This wheel carries a small indoor robot and is pushed by hand onto a gearmotor's shaft. Distances run outward from the motor's mounting face.
- Shaft: 2.97 mm diameter, 2.5 over a flat that runs from 0.9 to 9.27 mm. A fixed boss, 3.9 mm across, stands 0.6 mm off the face.
- Tyre: stretch-on silicone, 90 mm outside and 10 wide, centred at 7.4 mm. It seats on 79.5 mm diameter at both edges and on a central ridge 83 mm across and 6 wide.
- Hub screws of 3 mm: two 12.7 mm apart, four on a 19.05 mm circle, 60 degrees either side of that line.
- Loads: 3 N weight, 3 N sideways at the tread, 0.054 N m steady, 0.216 N m at a rare stall.
- It goes on with less than 100 N and comes off by hand.
- Low mass; 500,000 a year.

The wheel must grip a D-shaft yet come off by hand, so the hub itself is the spring. I mould it in ABS, which gives enough for that and is cheap at this volume.

Only a 6.5 mm boss on the motor side grips, 0.05 mm tight over 3.1 mm behind a 0.3 mm lead-in. A 1 mm slit opposite the flat lets it open. Further out the bore is 3.0 mm and slides, while its flat helps to drive. Repeated stalls will wear that flat.

Six spokes put each of the six screw holes on a spoke's root. The inner two have spot faces 5.8 mm across, because an M3 head is 5.5 to 5.6 mm: on a 4.7 mm face it would ride about 0.4 mm up the boss's blend. At 5.8 mm they still clear the boss's wall, by just over 0.1 mm. The spokes taper from about 5.6 mm thick at the hub to 3.9 at the rim. A slot through each leaves two walls of about 2 mm, which saves mass and limits sink marks. The ridge keeps the tyre on without glue. Spokes and rim have 1 degree of draft, and the holes taper slightly so that the pins draw.

The part in build123d (millimetres):

```python
"""Wheel, built about its middle plane, which lies 7.4 mm out from the motor's mounting face.

+Z points toward the motor, and the shaft's flat is on +Y. FLAT_END_Z and WHEEL_Z are counted
from the mounting face, positive toward the motor.
"""

from math import cos, hypot, radians, sin, tan
from build123d import *

SHAFT_D = 2.97
SHAFT_FLAT = 2.5
FLAT_END_Z = -0.9
WHEEL_Z = -7.4
WHEEL_W = 10
RIM_R, RIM_BORE_R, RIM_FRONT_R, RIM_BACK_R, PARTING = 39.75, 37.95, 38.3, 38.1, -1.1
RIDGE_R, RIDGE_W, RIDGE_EDGE = 41.5, 6, 0.6
DRAFT = 1
HOLE_TAPER, SPOT_TAPER = 0.06, 0.1  # a side, so that the mould's pins and its blade for the slit draw
SPOKES, SPOKE_ROOT_W, SPOKE_TIP_W, HUB_T, SPOKE_TIP_T = 6, 6.8, 5.9, 5.8, 3.9
SPOKE_EDGE, SPOKE_CROTCH, SPOKE_BLEND = 0.8, 1.3, 1.5
SLOT_FROM, SLOT_TO, SLOT_ROOT_W, SLOT_TIP_W, SLOT_EDGE = 15.7, 34, 2.4, 1.8, 0.5
SLOT_ROOT_R, SLOT_TIP_R = 1.1, 0.7
HUB_D, HUB_BLEND, HUB_EDGE, HUB_LEAD_IN, SLIT_W = 6.5, 1.2, 0.4, 0.3, 1
HUB_PRESS, HUB_GRIP_L, HUB_PLAY = 0.05, 3.4, 0.03  # only the boss, which can spring, grips; between the spokes the bore slides and its flat drives
RELIEF_W, RELIEF_DEEP, SHUT_OFF = 1.2, 0.1, 4  # where the slit opens into the sliding bore; its floor leans, so that the mould's pin shuts on the blade without rubbing
HOLE_D, INNER_HOLES, OUTER_HOLES, SPOT_D, SPOT_DEEP = 3.1, 12.7, 19.05, 5.8, 0.35  # 1/2 and 3/4 inch hub patterns; the spot faces take an M3 head of 5.6
SEAM_W, SEAM_H = 0.2, 0.06  # the parting seam inside the rim
UP = (Align.CENTER, Align.CENTER, Align.MIN)


def polar(r, angle):
    return r * cos(radians(angle)), r * sin(radians(angle))


def half_section(*points):
    """A closed outline of (radius, z) points, ready to revolve about Z."""
    with BuildSketch(Plane.XZ) as outline:
        Polygon(*points, align=None)
    return outline.sketch


def hub_bore(play):
    """The D of a 3 mm shaft, larger by play on the diameter."""
    with BuildSketch() as outline:
        Circle((SHAFT_D + play) / 2)
        with Locations((0, SHAFT_FLAT - (SHAFT_D - play) / 2)):
            Rectangle(HUB_D, HUB_D, align=(Align.CENTER, Align.MIN), mode=Mode.SUBTRACT)
    return outline.sketch


def sliding_bore():
    """The hub's bore from its grip to the outer face, with a tapered relief along the slit."""
    grip_z = FLAT_END_Z - WHEEL_Z - HUB_GRIP_L
    length, floor = grip_z + HUB_T / 2, (SHAFT_D + HUB_PLAY) / 2 + RELIEF_DEEP
    with BuildPart() as part:
        with BuildSketch(Plane.XY.offset(grip_z)):
            Rectangle(RELIEF_W, floor, align=(Align.CENTER, Align.MAX))
        with BuildSketch(Plane.XY.offset(-HUB_T / 2)):
            Rectangle(RELIEF_W + 2 * HOLE_TAPER, floor + length * tan(radians(SHUT_OFF)), align=(Align.CENTER, Align.MAX))
        loft()
        extrude(Pos(0, 0, grip_z) * hub_bore(HUB_PLAY), amount=length, dir=(0, 0, -1))
    return part.part


def spoke_face(r):
    """Half the thickness of hub and spokes at that radius."""
    return (HUB_T + (SPOKE_TIP_T - HUB_T) * r / RIM_BORE_R) / 2


def on_spoke_face(edge):
    point = edge.position_at(0.37)
    return abs(abs(point.Z) - spoke_face(hypot(point.X, point.Y))) < 1e-3


def ridge_outline():
    """The rim's outside, on which the tyre sits: (radius, z) from the back to the front."""
    slope = tan(radians(DRAFT))
    back = [(RIM_R, -WHEEL_W / 2), (RIM_R + slope * (WHEEL_W - RIDGE_W) / 2, -RIDGE_W / 2),
            (RIDGE_R - RIDGE_EDGE, -RIDGE_W / 2), (RIDGE_R - slope * (RIDGE_W / 2 - RIDGE_EDGE), RIDGE_EDGE - RIDGE_W / 2)]
    return [*back, (RIDGE_R, 0), *[(r, -z) for r, z in reversed(back)]]


reach, hub_end = RIM_BORE_R + 1.2, FLAT_END_Z - WHEEL_Z
with BuildPart() as part:
    # six tapering spokes with rounded edges
    with BuildSketch(Plane.XY.offset(-HUB_T / 2)) as star:
        with PolarLocations(0, SPOKES):
            Polygon((0, -SPOKE_ROOT_W / 2), (reach, -SPOKE_TIP_W / 2), (reach, SPOKE_TIP_W / 2), (0, SPOKE_ROOT_W / 2), align=None)
        fillet(star.vertices().filter_by(lambda v: hypot(v.X, v.Y) < SLOT_FROM), SPOKE_CROTCH)
    extrude(amount=HUB_T, taper=DRAFT)
    revolve(half_section((0, -spoke_face(HUB_D / 2)), (HUB_D / 2, -spoke_face(HUB_D / 2)), (RIDGE_R, -spoke_face(RIDGE_R)),
                         (RIDGE_R, spoke_face(RIDGE_R)), (HUB_D / 4, spoke_face(HUB_D / 4)), (0, spoke_face(HUB_D / 4))), Axis.Z, mode=Mode.INTERSECT)
    flanks = part.faces().filter_by(lambda f: abs(f.normal_at().Z) < 0.1 and hypot(f.center().X, f.center().Y) < RIM_BORE_R)
    fillet(flanks.edges().filter_by(on_spoke_face), SPOKE_EDGE)
    # rim with the ridge that keeps the tyre on
    with BuildSketch(Plane.YZ):
        with BuildLine():
            back, front = (RIM_BACK_R, -WHEEL_W / 2), (RIM_FRONT_R, WHEEL_W / 2)
            ThreePointArc(back, (RIM_BORE_R, PARTING), front)
            Polyline(back, *ridge_outline(), front)
        make_face()
    revolve(axis=Axis.Z)
    fillet(part.edges(Select.NEW), SPOKE_BLEND)
    revolve(half_section((RIM_BORE_R - SEAM_H, PARTING), (RIM_BORE_R + SEAM_H, PARTING - SEAM_W), (RIM_BORE_R + SEAM_H, PARTING + SEAM_W)).rotate(Axis.Z, 90), Axis.Z)
    # hub boss
    with BuildSketch():
        Circle(HUB_D / 2 + hub_end * tan(radians(DRAFT)) / 2)
    extrude(amount=hub_end, taper=DRAFT)
    fillet(part.edges(Select.NEW), HUB_BLEND)
    fillet(part.edges().sort_by(Axis.Z)[-1], HUB_EDGE)
    # a slot in each spoke
    with BuildSketch(Plane.XY.offset(-HUB_T / 2)):
        with PolarLocations(0, SPOKES):
            Polygon((SLOT_FROM, -SLOT_ROOT_W / 2), (SLOT_TO, -SLOT_TIP_W / 2), (SLOT_TO, SLOT_TIP_W / 2), (SLOT_FROM, SLOT_ROOT_W / 2), align=None)
        fillet(vertices().filter_by(lambda v: hypot(v.X, v.Y) < SLOT_FROM + 1), SLOT_ROOT_R)
        fillet(vertices().filter_by(lambda v: hypot(v.X, v.Y) > SLOT_TO - 1), SLOT_TIP_R)
    extrude(amount=HUB_T, taper=-DRAFT, mode=Mode.SUBTRACT)
    fillet(part.edges(Select.NEW).filter_by(on_spoke_face), SLOT_EDGE)
    # screw holes, the inner two with spot faces
    with PolarLocations(INNER_HOLES / 2, 2):
        with Locations((0, 0, spoke_face(INNER_HOLES / 2) - SPOT_DEEP)):
            Cone(SPOT_D / 2, SPOT_D / 2 + SPOT_TAPER, 2, align=UP, mode=Mode.SUBTRACT)
    with Locations(*[polar((OUTER_HOLES if k % 3 else INNER_HOLES) / 2, 360 / SPOKES * k) for k in range(SPOKES)]):
        Cone(HOLE_D / 2 - HOLE_TAPER, HOLE_D / 2 + HOLE_TAPER, HUB_T + 1, mode=Mode.SUBTRACT)
    # D-bore for a 3 mm shaft, and the slit that lets it spring
    extrude(hub_bore(-HUB_PRESS), amount=WHEEL_W, both=True, mode=Mode.SUBTRACT)
    add(sliding_bore(), mode=Mode.SUBTRACT)
    chamfer(part.faces().sort_by(Axis.Z)[-1].inner_wires()[0].edges(), HUB_LEAD_IN)
    with BuildSketch(Plane.XZ):
        Polygon((-SLIT_W / 2, -HUB_T / 2), (SLIT_W / 2, -HUB_T / 2), (SLIT_W / 2 + SPOT_TAPER, hub_end), (-SLIT_W / 2 - SPOT_TAPER, hub_end), align=None)
    extrude(amount=OUTER_HOLES / 2, mode=Mode.SUBTRACT)

result = part.part
```
